The wearer of a hydraulic exoskeleton hand puts a finger or thumb through this piece and moves it to work a cylinder. It hinges on a cross-shaped axle, 4.7 mm across with 1.84 mm arms and 15.8 mm long, which is the datum and must turn with it. The axle passes through an eye 7.8 mm thick with a 3.7 mm end radius, centred on its length, about which the piece swings by some 230°. Fingers up to 20 mm across must fit. A finger pulls away from the hinge with up to 34 N, and the thumb pushes toward it with up to 68 N. Hands may be wet, and 240,000 are needed a year.

A 20 mm finger needs some ease, so the hoop is 22.2 mm inside and 28.8 mm outside. Its middle lies 21 mm from the hinge.

Two lugs of 3.8 mm straddle the eye with 0.2 mm to spare on each side, and both have cross holes, so the axle turns with the ring. The bridge between them starts 5.7 mm from the hinge, which clears the eye's 3.7 mm radius. A rib 5.5 mm high stiffens it.

ABS is enough. At a finger's 34 N each side of the hoop carries 17 N on about 9.4 mm², or 1.8 MPa. The thumb presses on the bridge between the lugs, whose middles are 12 mm apart: 68 × 12 / 4 = 204 N mm, on a section 4.2 mm deep and 3 mm high, less its draft and rounded edges, is 26 MPa. A thin finger that presses at one point also bends the band. If that were 2.4 mm thick, it would take up to 34 × 12.3 / π = 133 N mm on a section 3 mm high, which is 46 MPa, and ABS yields at about 40 MPa. At 3 mm, draft and rounded edges would still leave it at 36 MPa. So the band is 3.3 mm thick: 34 × 12.75 / π = 138 N mm, on the section modulus of 4.7 mm³ that draft and rounding leave, gives 29 MPa. The band is still to be tested with a thin finger.

The ring is injection moulded, parted at mid-height with 5° of draft on the hoop. That crowns it toward the skin by only 0.13 mm and would leave its edges sharp, so the hoop's inner edges are rounded to 0.5 mm. One slide cores both lugs, so their cross holes line up.

The part in FreeCAD (millimetres):

```python
"""Ring."""

import math

import FreeCAD as App
import Part
from FreeCAD import Vector

PITCH = 8
BEAM_W, BEAM_T, THIN_T = 7.4, 7.8, 3.8
CROSS_HOLE_D, CROSS_HOLE_FREE, CROSS_HOLE_ARM = 4.62, 4.8, 1.9
END_GAP = 0.1  # each lug's outer face ends this far short of PITCH
DRAFT = 0.6
RING_D, RING_BAND, RING_H, RING_AT, RING_DRAFT = 28.8, 3.3, 3, 21, 5
RING_ROUND = 0.5  # on the hoop's inner edges, which press on the skin
RING_RIB_T, RING_RIB_H = 1.4, 5.5
ALONG_Y = App.Placement(Vector(0, 0, 0), App.Rotation(Vector(1, 0, 0), -90))


def cross(along_x, along_y, arm):
    a, rx, ry = arm / 2, along_x / 2, along_y / 2
    x = math.sqrt(rx**2 - a**2)
    y = math.sqrt(ry**2 - a**2)
    edges = [
        Part.Arc(Vector(x, -a, 0), Vector(rx, 0, 0), Vector(x, a, 0)),
        Part.LineSegment(Vector(x, a, 0), Vector(a, a, 0)),
        Part.LineSegment(Vector(a, a, 0), Vector(a, y, 0)),
        Part.Arc(Vector(a, y, 0), Vector(0, ry, 0), Vector(-a, y, 0)),
        Part.LineSegment(Vector(-a, y, 0), Vector(-a, a, 0)),
        Part.LineSegment(Vector(-a, a, 0), Vector(-x, a, 0)),
        Part.Arc(Vector(-x, a, 0), Vector(-rx, 0, 0), Vector(-x, -a, 0)),
        Part.LineSegment(Vector(-x, -a, 0), Vector(-a, -a, 0)),
        Part.LineSegment(Vector(-a, -a, 0), Vector(-a, -y, 0)),
        Part.Arc(Vector(-a, -y, 0), Vector(0, -ry, 0), Vector(a, -y, 0)),
        Part.LineSegment(Vector(a, -y, 0), Vector(a, -a, 0)),
        Part.LineSegment(Vector(a, -a, 0), Vector(x, -a, 0)),
    ]
    return Part.Face(Part.Wire([edge.toShape() for edge in edges]))


def cross_hole():
    """The section of a cross hole; its arms along X grip."""
    return cross(CROSS_HOLE_D, CROSS_HOLE_FREE, CROSS_HOLE_ARM)


def axle_hole(length=BEAM_T + 2):
    """The room of a cross hole along Z."""
    section = cross_hole().translated(Vector(0, 0, -length / 2))
    return section.extrude(Vector(0, 0, length))


def drafted(outline, height, draft):
    """A solid going height each way from XY; outline(inset) draws its section."""
    inset = height * math.tan(math.radians(draft))
    return Part.makeLoft(
        [
            outline(inset).translated(Vector(0, 0, -height)),
            outline(0),
            outline(inset).translated(Vector(0, 0, height)),
        ],
        True,
        True,
    )


def rectangle(x, y, width, depth, inset):
    """A rectangle centred on x, y, with its sides moved in by inset."""
    w, d = width / 2 - inset, depth / 2 - inset
    return Part.makePolygon([
        Vector(x - w, y - d, 0),
        Vector(x + w, y - d, 0),
        Vector(x + w, y + d, 0),
        Vector(x - w, y + d, 0),
        Vector(x - w, y - d, 0),
    ])


lug = PITCH - END_GAP - THIN_T / 2


def plan(inset):
    """The outline of the hoop and of its two arms to the lugs."""
    r = RING_D / 2 - inset
    outer = lug + 1 - inset
    inner = lug - 1 + inset
    end = 2.6 + inset
    back = PITCH - 0.8 - 3 / 2 + inset
    joint = RING_AT - math.sqrt(r**2 - outer**2)
    hoop = Part.Arc(
        Vector(joint, -outer, 0), Vector(RING_AT + r, 0, 0), Vector(joint, outer, 0)
    )
    arms = Part.makePolygon([
        Vector(joint, outer, 0),
        Vector(end, outer, 0),
        Vector(end, inner, 0),
        Vector(back, inner, 0),
        Vector(back, -inner, 0),
        Vector(end, -inner, 0),
        Vector(end, -outer, 0),
        Vector(joint, -outer, 0),
    ])
    return Part.Wire([hoop.toShape()] + arms.Edges)


piece = drafted(plan, RING_H / 2, RING_DRAFT)
bore = RING_D / 2 - RING_BAND
bore_end = bore + RING_H / 2 * math.tan(math.radians(RING_DRAFT))
for side in (-1, 1):
    piece = piece.cut(
        Part.makeCone(bore, bore_end, RING_H / 2, Vector(RING_AT, 0, 0), Vector(0, 0, side))
    )
piece = piece.makeFillet(RING_ROUND, [
    edge for edge in piece.Edges
    if isinstance(edge.Curve, Part.Circle)
    and edge.Curve.Radius < bore + RING_BAND / 2
    and abs(edge.CenterOfMass.z) > RING_H / 4
])

rib = drafted(
    lambda inset: rectangle(PITCH, 0, RING_RIB_T, 2 * lug + 1, inset),
    RING_RIB_H / 2,
    RING_DRAFT / 2,
)

lugs = []
for y in (-lug, lug):
    barrel = Part.makeCylinder(
        BEAM_W / 2, THIN_T + 1, Vector(0, y - (THIN_T + 1) / 2, 0), Vector(0, 1, 0)
    )
    slab = drafted(
        lambda inset: rectangle(0, y, 2 * PITCH, THIN_T, inset), BEAM_T, DRAFT
    )
    lugs.append(barrel.common(slab))

piece = piece.multiFuse([rib] + lugs).removeSplitter()
piece = piece.cut(axle_hole(3 * PITCH).transformed(ALONG_Y.toMatrix()))

result = piece
Part.show(result)
```
